The inner bone of a prosthetic finger carries a bag's handle, 113 N, and must let a knock fold the finger without forcing its self-locking drive. From the knuckle axis, x along the finger and z toward its back: the knuckle is 11 mm wide with a bush 11.2 mm long, and its 3.5 mm pin, 13.2 mm long, is tapped M2 at both ends; a drive link 4 mm wide pulls with up to 540 N on a 2 mm pin, 10 mm long, at (6.6, −5.35); the middle joint at (33, 0) has a 2.5 mm pin and an outer segment 8 mm wide. The knuckle's front face stands 2 mm ahead of its axis; a boss of 3.4 mm radius round the axis and a nose 7 mm wide reach past it. A 2 mm thick link also crosses inside, from (5.5, 3) on the knuckle to below the middle joint, and the tail of the outer segment's return spring, of 0.7 mm wire, presses up under the roof's front edge at (25.6, 5); the swing is 4° back to 86° shut, neighbouring fingers stand 18 mm off, and 1,200 are needed yearly.

The piece is a hollow shell open at both ends, which suits investment casting in A356 with a slide from each end. One die serves 1,200 a year. The pin holes are reamed in line afterwards.

At the knuckle the fork is 11.4 mm inside and 14.6 mm outside, so each ear is 1.6 mm. Countersinks take the pin's screws. At the middle joint the room is 8.4 mm for the 8 mm segment.

A channel 5 mm wide lets both links pass and leaves cheeks of 2.5 mm for the drive's pin. There 540/(2 × 2.5 × 2) is a bearing pressure of 54 MPa.

The pin sits in a drilled seat at the hooked end of a slot. The drive pulls it into the seat; a knock moves the segment along the slot, and the open finger folds by some 55°.

The rear face meets the knuckle's front at 4° back and is the open stop.

The part in FreeCAD (millimetres):

```python
"""Finger first segment."""

import math
import FreeCAD as App
import Part
from FreeCAD import Vector

PRESS = 0.02  # a reamed hole is this much under its m6 pin
M2_SINK = 4.48
KNUCKLE_OPEN = -4
FIRST_L = 33
CRANK = (6.6, -5.35)
FOLD_SLOT = [CRANK, (7.25, -4.8), (13.2, -6)]
FOLD_SLOT_W = (2, 2.3, 2.3)
CRANK_SEAT = 2.1
CRANK_EYES = (3.6, 3.2)
CAP_FRONT = 2
CAP_BOSS = 3.4
NOSE_W = 7
KNUCKLE_PIN = 3.5
MIDDLE_PIN = 2.5
FORK_W = 11.4
FIRST_ROWS = [(-5, 7.3, 12, 6.6), (6, 7.3, 10.3, 6.6), (25.6, 5.9, 6.9, 5), (38, 5.9, 6.9, 3)]  # x, half width, top, crown radius
EAR_R, TIP_EAR_R, HOOD_FRONT, KEEL_W, CHANNEL_W, ROOF = 3.8, 3.2, 25.6, 10, 5, 5
SCOOP_AT, SCOOP_SIZE, SCOOP_TILT = (14.5, 9.2, 4.6), (12, 4.6), (8, 4)
HEEL_W = 8


def closed(marks):
    """A wire through sharp corners (one point) and arcs (three points)."""
    edges = []
    for mark, following in zip(marks, marks[1:] + marks[:1]):
        if len(mark) == 3:
            edges.append(Part.Arc(*mark).toShape())
        if (following[0] - mark[-1]).Length > 1e-6:
            edges.append(Part.LineSegment(mark[-1], following[0]).toShape())
    return Part.Wire(edges)


def outline(corners):
    """A polygon through corners (u, v), or (u, v, radius) where they are rounded."""
    points, marks = [Vector(c[0], c[1], 0) for c in corners], []
    for before, p, after, corner in zip(points[-1:] + points, points, points[1:] + points[:1], corners):
        r = sum(corner[2:])
        if r:
            a, b = (before - p).normalize(), (after - p).normalize()
            half = a.getAngle(b) / 2
            middle = (a + b).normalize()
            marks.append((p + a * (r / math.tan(half)), p + middle * (r / math.sin(half) - r), p + b * (r / math.tan(half))))
        else:
            marks.append((p,))
    return closed(marks)


def belt(circles):
    """The outline that runs anticlockwise round circles (u, v, radius); a negative radius is a hollow."""
    normals, marks = [], []
    for (u, v, r), (u2, v2, r2) in zip(circles, circles[1:] + circles[:1]):
        normals.append(math.atan2(v2 - v, u2 - u) - math.acos((r - r2) / math.hypot(u2 - u, v2 - v)))
    for (u, v, r), a, b in zip(circles, normals[-1:] + normals, normals):
        wrap = (b - a) % math.tau if r > 0 else -((a - b) % math.tau)
        angles = [a + wrap * k / 2 for k in range(3 if r else 1)]
        marks.append(tuple(Vector(u + r * math.cos(t), v + r * math.sin(t), 0) for t in angles))
    return closed(marks)


def across(wire, x):
    """The wire set up in the plane (y, z) at x."""
    wire.Placement = App.Placement(Vector(x, 0, 0), App.Rotation(Vector(1, 1, 1), 120))
    return wire


def prism(wire, reach):
    """An outline in the plane (x, z), drawn out to both sides of it."""
    face = Part.Face(wire)
    face.Placement = App.Placement(Vector(0, reach, 0), App.Rotation(Vector(1, 0, 0), 90))
    return face.extrude(Vector(0, -2 * reach, 0))


def cross_hole(point, d):
    """A hole along Y, right through."""
    return Part.makeCylinder(d / 2, 100, Vector(point[0], -50, point[1]), Vector(0, 1, 0))


def first_segment_rooms():
    """What the knuckle and the links need from the rear, and the end segment's heel from the front."""
    stop = Part.makeBox(CAP_FRONT + 20, FORK_W, 33, Vector(-20, -FORK_W / 2, -15))
    return [
        stop.rotated(Vector(0, 0, 0), Vector(0, -1, 0), KNUCKLE_OPEN),  # its front face is the finger's open stop
        Part.makeCylinder(CAP_BOSS + 0.3, FORK_W, Vector(0, -FORK_W / 2, 0), Vector(0, 1, 0)),
        Part.makeBox(2.75, FORK_W, 15, Vector(0, -FORK_W / 2, -15)),
        prism(outline([(0, -3), (9.2, -1, 2), (9.2, 7.6, 4), (0, 9.2)]), NOSE_W / 2 + 0.2),
        prism(outline([(0, -15), (HOOD_FRONT, -15), (HOOD_FRONT, ROOF), (0, 8.8)]), CHANNEL_W / 2),
        prism(outline([(HOOD_FRONT - 1, -15), (55, -15), (55, 18), (HOOD_FRONT, 18), (HOOD_FRONT, 3), (HOOD_FRONT - 1, 2)]), HEEL_W / 2 + 0.2),
    ]


def first_segment_casting():
    long, short = SCOOP_SIZE
    arc = Part.Arc(Part.Ellipse(Vector(0, 0, 0), long, short), 0, math.pi).toShape()
    chord = Part.LineSegment(Vector(-long, 0, 0), Vector(long, 0, 0)).toShape()
    scoop = Part.Face(Part.Wire([arc, chord])).revolve(Vector(0, 0, 0), Vector(1, 0, 0), 360)

    rows = []
    for x, wide, top, radius in FIRST_ROWS:
        half = [(KEEL_W / 2, -10), (KEEL_W / 2, -5.8), (wide, -3.6), (wide, top, radius)]
        rows.append(across(outline(half + [(-y, *rest) for y, *rest in half[::-1]]), x))
    segment = Part.makeLoft(rows, True, True)

    profile = belt([(0, 0, EAR_R), (1.3, -5.2, -1.3), *((*p, r) for p, r in zip(FOLD_SLOT[::2], CRANK_EYES)), (22.4, -9.3, -6), (FIRST_L, 0, TIP_EAR_R), (HOOD_FRONT + 3.2, 6.4, -3),
                    (HOOD_FRONT + 0.2, 14, 0), (CAP_FRONT + 0.5, 14, 0), (-0.8, 7, -3)])
    segment = segment.common(prism(profile, 10))
    slot = [(*p, wide / 2) for p, wide in zip(FOLD_SLOT, FOLD_SLOT_W)]
    for ends in (slot[:2], slot[1:]):  # the drive pulls its pin into the hooked seat; a knock folds the open finger by some 55 degrees along the slot
        segment = segment.cut(prism(belt(ends), 10))

    x, y, z = SCOOP_AT
    for way in (1, -1):
        tilt = App.Rotation(Vector(0, 1, 0), SCOOP_TILT[0]) * App.Rotation(Vector(0, 0, 1), -way * SCOOP_TILT[1])
        scoop.Placement = App.Placement(Vector(x, way * y, z), tilt)
        segment = segment.cut(scoop)
    for room in first_segment_rooms():
        segment = segment.cut(room)
    return segment.removeSplitter()


segment = first_segment_casting()
segment = segment.cut(cross_hole((0, 0), KNUCKLE_PIN))
segment = segment.cut(cross_hole((FIRST_L, 0), MIDDLE_PIN - PRESS))
segment = segment.cut(cross_hole(CRANK, CRANK_SEAT))
for way in (1, -1):
    # seat for the head of a countersunk pivot screw
    segment = segment.cut(Part.makeCone(M2_SINK / 2, 0, M2_SINK / 2, Vector(0, way * FIRST_ROWS[0][1], 0), Vector(0, -way, 0)))

result = segment.removeSplitter()
Part.show(result)
```
